A servo motor bolts to its machine through this front shield, which also carries the front bearing. Take the machine face as zero and count toward the motor. The machine has a 130 mm register for a spigot up to 3.5 mm long and four M10 screws on a 165 mm circle at 45°, put in from the motor side; the space is 190 mm wide. A 30 mm shaft passes through, with a circlip 39 mm across and 1.5 mm thick against the bearing's front. The bearing, 62 mm across and 16 mm wide, begins at 11 mm and brings 1.4 kN radially. A loose ring behind it, with six M3 threads on a 75 mm circle and a pilot 61.8 mm across and 2.3 mm long that presses on the bearing, is drawn up by screws that can only be reached from the machine face; each has a 0.5 mm sealing washer under its head. The housing begins at 19 mm, with a 131 mm bore 9 mm deep. Four M8 rods on a 156 mm circle, the first 56° above horizontal, pull here with 7 kN each. Peak torque is 100 Nm, protection IP54, and 2,500 are needed a year.

Thick lugs beside a thin web suit a sand casting in A356 better than a die casting, where pores would gather round the rod threads. A round flange for this circle would be 200 mm wide, so the plate is 165 mm square with its corners on a 200 mm circle.

The plate is 11 mm thick at the corners, where the M10 heads sit on 17 mm spot faces, and 19 mm at the four side lugs, which hold the M8 threads. Less than 2 mm of metal is left between each thread and the corner notch; that is the part's thin spot.

The six M3 heads sink flush into the floor of a recess 100 mm across; the floor lies 5.5 mm behind the machine face, 9 mm from the spigot's end. The bore leaves 0.3 mm round the shaft to keep splashes out. The bearing seat and rear rim are turned from one side. The rim has a groove for a 2 mm O-ring, squeezed to 1.6 mm.

The part in FreeCAD (millimetres):

```python
"""Flange shield."""

import math
import FreeCAD as App
import Part
from FreeCAD import Vector

FRAME = 165
FLANGE_CORNER_D, FLANGE_T = 200, 11
LUG_W, LUG_T = 94, 19
FLANGE_PARTING = 7
SPIGOT_D, SPIGOT_H = 130, 3.5
MOUNT_PCD, MOUNT_D, MOUNT_SINK = 165, 11, 14
MOUNT_SEAT_D, MOUNT_SEAT_DEPTH = 17, 1.5  # spot face for the M10 screw's head
RECESS_D, RECESS_FLOOR = 100, 5.5
BOSS_D, BOSS_FACE = 48, 2.5
SHAFT_GAP_D = 30.6
RING_PCD, RING_SCREWS, RING_SINK_D, RING_SINK = 75, 6, 6.2, 3.5
TIE_PCD, TIE_ANGLE = 156, 56
RIM_D, RIM_L, RIM_PLAY = 131, 8, 0.06
RIM_GROOVE_D = 127.8
GROOVE_W = 2.7
RIM_GROOVE_FROM = 2.6
LEAD_IN = 0.5
FRONT_BEARING, FRONT_BEARING_AT = (30, 62, 16), 11
HUB_D, HUB_END, HUB_RELIEF_D, HUB_RELIEF_AT = 87, 29, 54, 9
BEARING_PLAY = 0.02  # seats H7
CLEAR = {3: 3.4, 4: 4.5, 5: 5.5, 8: 9}
ORIGIN, Z = Vector(0, 0, 0), Vector(0, 0, 1)


def polar(radius, angle):
    return radius * math.cos(math.radians(angle)), radius * math.sin(math.radians(angle))


def circle_of(pcd, count, first=0):
    return [polar(pcd / 2, first + 360 * k / count) for k in range(count)]


MOUNT_HOLES = circle_of(MOUNT_PCD, 4, 45)
TIE_HOLES = circle_of(TIE_PCD, 4, TIE_ANGLE)
RING_HOLES = circle_of(RING_PCD, RING_SCREWS, 90)


def outline(*corners):
    """A flat outline through corners (x, y), rounded where they are (x, y, radius)."""
    points = [Vector(c[0], c[1], 0) for c in corners]
    bends = []
    for k, corner in enumerate(corners):
        p = points[k]
        if len(corner) == 3:
            radius = corner[2]
            a = (points[k - 1] - p).normalize()
            b = (points[(k + 1) % len(points)] - p).normalize()
            half = a.getAngle(b) / 2
            reach = radius / math.tan(half)
            middle = p + (a + b).normalize() * (radius / math.sin(half) - radius)
            bends.append([p + a * reach, middle, p + b * reach])
        else:
            bends.append([p])
    edges = []
    for before, bend in zip(bends[-1:] + bends[:-1], bends):
        edges.append(Part.LineSegment(before[-1], bend[0]).toShape())
        if len(bend) == 3:
            edges.append(Part.Arc(*bend).toShape())
    return Part.Wire(edges)


def turned(*corners):
    """A round piece, from half its section through corners (radius, z)."""
    section = Part.Face(outline(*corners)).rotated(ORIGIN, Vector(1, 0, 0), 90)
    return section.revolve(ORIGIN, Z, 360)


def plate_outline(z, inset=0):
    """The outline of the flange plate at height z, drawn in by inset."""
    x, reach = FRAME / 2 - 4, FLANGE_CORNER_D / 2 - 4
    y = math.sqrt(reach**2 - x**2)
    angle = math.degrees(math.atan2(y, x))
    side = [
        Part.makeLine(Vector(FRAME / 2 - inset, -y, z), Vector(FRAME / 2 - inset, y, z)),
        Part.makeCircle(4 - inset, Vector(x, y, z), Z, 0, angle),
        Part.makeCircle(FLANGE_CORNER_D / 2 - inset, Vector(0, 0, z), Z, angle, 90 - angle),
        Part.makeCircle(4 - inset, Vector(y, x, z), Z, 90 - angle, 90),
    ]
    return Part.Wire([edge.rotated(ORIGIN, Z, 90 * k) for k in range(4) for edge in side])


def notch_outline(z, grow=0):
    """The outline of a corner notch at height z, widened by grow."""
    slip = grow * math.tan(math.atan2(49.5 - LUG_W / 2, FRAME / 2 - 70) / 2)
    lug, wall = LUG_W / 2 - grow, 49.5 - grow
    notch = [(lug, FRAME / 2 - slip), (wall, 70 - slip), (wall, wall, 10 + grow), (70 - slip, wall), (FRAME / 2 - slip, lug), (95 + grow, lug), (lug, 95 + grow)]
    return outline(*notch).translated(Vector(0, 0, z))


def flange_blank(stock=0):
    """The sand casting of the flange shield, with so much stock on the faces that are turned."""
    rim, back, top = RIM_D / 2 + stock, LUG_T + stock, LUG_T + RIM_L + stock
    gap, seat, web = SHAFT_GAP_D / 2 - 2.5, FRONT_BEARING[1] / 2 - 2.5, 12
    draft = math.tan(math.radians(1))
    parting = plate_outline(FLANGE_PARTING)
    upper = Part.makeLoft([parting, plate_outline(back, (back - FLANGE_PARTING) * draft)], True, True)
    lower = Part.makeLoft([parting, plate_outline(-stock, (FLANGE_PARTING + stock) * draft)], True, True)
    blank = upper.fuse(lower).removeSplitter()
    # room for the mounting screws
    notch = Part.makeLoft([notch_outline(FLANGE_T), notch_outline(back, (back - FLANGE_T) * math.tan(math.radians(2)))], True, True)
    for k in range(4):
        blank = blank.cut(notch.rotated(ORIGIN, Z, 90 * k))
    blank = blank.fuse(turned((0, -SPIGOT_H - stock), (SPIGOT_D / 2 + stock, -SPIGOT_H - stock), (SPIGOT_D / 2 + 1.1 * stock, -stock), (rim + 0.15 * stock, back), (rim, top), (HUB_D / 2 + 5, top), (HUB_D / 2 + 5, HUB_END + stock), (0, HUB_END + stock))).removeSplitter()
    # The recess round the shaft
    blank = blank.cut(turned((0, -10), (RECESS_D / 2 + 0.6, -10), (RECESS_D / 2 - 0.9, RECESS_FLOOR, 3), (BOSS_D / 2 + 1.5, RECESS_FLOOR, 2), (BOSS_D / 2, BOSS_FACE, 1), (0, BOSS_FACE)))
    # The trough between hub and rim, and the cored bearing seat
    blank = blank.cut(turned((HUB_D / 2 - 0.4, 35), (HUB_D / 2 + 0.5, web, 4), (57.5, web, 4), (58.4, 35)))
    blank = blank.cut(turned((0, 0), (gap + 0.3, 0), (gap, FLANGE_PARTING), (gap + 0.2, FRONT_BEARING_AT + 2), (seat - 0.5, FRONT_BEARING_AT + 2, 3), (seat + 0.3, 35), (0, 35)))
    return blank.removeSplitter()


def rim_groove(shoulder, way):
    """What the lathe takes from a centring rim which stands on z = shoulder and points up (1) or down (-1)."""
    rim, root = (RIM_D - RIM_PLAY) / 2, RIM_GROOVE_D / 2
    corners = [(rim, 0), (rim, RIM_GROOVE_FROM), (root, RIM_GROOVE_FROM), (root, RIM_GROOVE_FROM + GROOVE_W), (rim, RIM_GROOVE_FROM + GROOVE_W), (rim, RIM_L - LEAD_IN), (rim - LEAD_IN, RIM_L), (55, RIM_L), (55, RIM_L + 5), (110, RIM_L + 5), (110, 0)]
    return turned(*[(r, shoulder + way * z) for r, z in corners])


seat, spigot = (FRONT_BEARING[1] + BEARING_PLAY) / 2, SPIGOT_D / 2
shield = flange_blank()
shield = shield.cut(rim_groove(LUG_T, 1))
shield = shield.cut(turned((spigot - LEAD_IN, -SPIGOT_H), (spigot + 1, -SPIGOT_H), (spigot, -SPIGOT_H + LEAD_IN)))
shield = shield.cut(turned((0, 0), (SHAFT_GAP_D / 2, 0), (SHAFT_GAP_D / 2, HUB_RELIEF_AT), (HUB_RELIEF_D / 2, HUB_RELIEF_AT), (HUB_RELIEF_D / 2, FRONT_BEARING_AT), (seat, FRONT_BEARING_AT), (seat, HUB_END - LEAD_IN), (seat + LEAD_IN, HUB_END), (0, HUB_END)))
for x, y in MOUNT_HOLES:
    shield = shield.cut(Part.makeCylinder(MOUNT_SEAT_D / 2, LUG_T, Vector(x, y, FLANGE_T - MOUNT_SEAT_DEPTH)))
    # from the flange face
    shield = shield.cut(Part.makeCylinder(MOUNT_D / 2, LUG_T, Vector(x, y, 0)))
    shield = shield.cut(Part.makeCone(MOUNT_SINK / 2, 0, MOUNT_SINK / 2, Vector(x, y, 0)))
for x, y in TIE_HOLES:
    shield = shield.cut(Part.makeCylinder(8 / 2, LUG_T, Vector(x, y, 0)))
for x, y in RING_HOLES:
    shield = shield.cut(Part.makeCylinder(CLEAR[3] / 2, HUB_END, Vector(x, y, 0)))
    shield = shield.cut(Part.makeCylinder(RING_SINK_D / 2, RECESS_FLOOR + RING_SINK, Vector(x, y, 0)))

result = shield.removeSplitter()
Part.show(result)
```
